Each roller of a toy's mecanum wheel turns on a pin between two plastic lugs, one on each half of the wheel. We use 3.2 million pins a year.

From the roller's middle, the lugs run from 14.9 to 16.9 mm on either side. Their holes are 2.1 mm, countersunk on the outer face to 3.2 mm at 55 degrees a side. The roller's core has a 2.2 mm bore and turns freely on the pin. The roller may press 25 N on the pin's middle, and in a slide it pushes along the pin as well.

The pin must never walk out, and it should keep the two wheel halves from spreading. The line has small hand presses. Indoor use, with the odd damp floor.

Walking out is the main risk, so the pin is a rivet. A countersunk head lies in one lug, and a hollow tail is flared into the other. Both ends then pull the lugs together, and a hand press is enough to set it.

C10C steel flares without cracking, and heading from wire suits millions of pieces with no chips. Blackened and oiled, it resists light rust.

The shank is 2 mm. With 25 N in the middle, 12.5 N × 15.9 mm / 0.785 mm³ gives 253 MPa, which the cold-drawn wire stands.

The head is 3.2 mm across with the lug's 55 degree cone, and its rim stands 0.2 mm proud. The tail's hollow is 1.2 mm wide and ends 15.1 mm from the middle, still inside the lug. The shank is therefore solid wherever the roller turns. Set, the pin is 34.2 mm long.

CAD program (build123d, mm):

```python
"""Roller pin. Its head lies in the outer lug and its hollow tail is flared into the inner one, so that it ties the two together."""

import math
from build123d import *

def tan(angle):
    return math.tan(math.radians(angle))


CORE_L = 29.4
PIN_D, END_PLAY, LUG_T = 2, 0.4, 2
LUG_AT = (CORE_L + END_PLAY) / 2
LUG_FACE = LUG_AT + LUG_T
PIN_SLIP_D = 2.1
RIVET_HEAD_D, RIVET_CONE, RIVET_RIM, RIVET_BORE, RIVET_BORE_L = 3.2, 55, 0.2, 1.2, 1.8  # a roller's pin is a countersunk, semi-tubular rivet
RIVET_SINK, LUG_SINK = ((RIVET_HEAD_D - d) / 2 / tan(RIVET_CONE) for d in (PIN_D, PIN_SLIP_D))


def outline(points, plane=Plane.XY, inset=0.0):
    """A closed outline of straight lines, set in all round by inset."""
    with BuildSketch(plane) as sketch:
        with BuildLine():
            Polyline(*points, close=True)
        make_face()
        if inset:
            offset(amount=-inset, kind=Kind.INTERSECTION)
    return sketch.sketch


def rivet_section(tail):
    """Half the section of a roller's pin, from its head down to tail, and from there back into its hollow."""
    top, floor = LUG_FACE + RIVET_RIM, RIVET_BORE_L - LUG_FACE
    return [(0, top), (RIVET_HEAD_D / 2, top), (RIVET_HEAD_D / 2, LUG_FACE), (PIN_D / 2, LUG_FACE - RIVET_SINK), *tail, (RIVET_BORE / 2, floor), (0, floor)]


end = -LUG_FACE - RIVET_RIM
flare = [(PIN_D / 2, RIVET_SINK - LUG_FACE), (RIVET_HEAD_D / 2, -LUG_FACE), (RIVET_HEAD_D / 2, end), ((RIVET_BORE + RIVET_HEAD_D - PIN_D) / 2, end), (RIVET_BORE / 2, end + RIVET_SINK)]
with BuildPart() as pin:
    revolve(outline(rivet_section(flare), Plane.XZ), Axis.Z)

result = pin.part
```
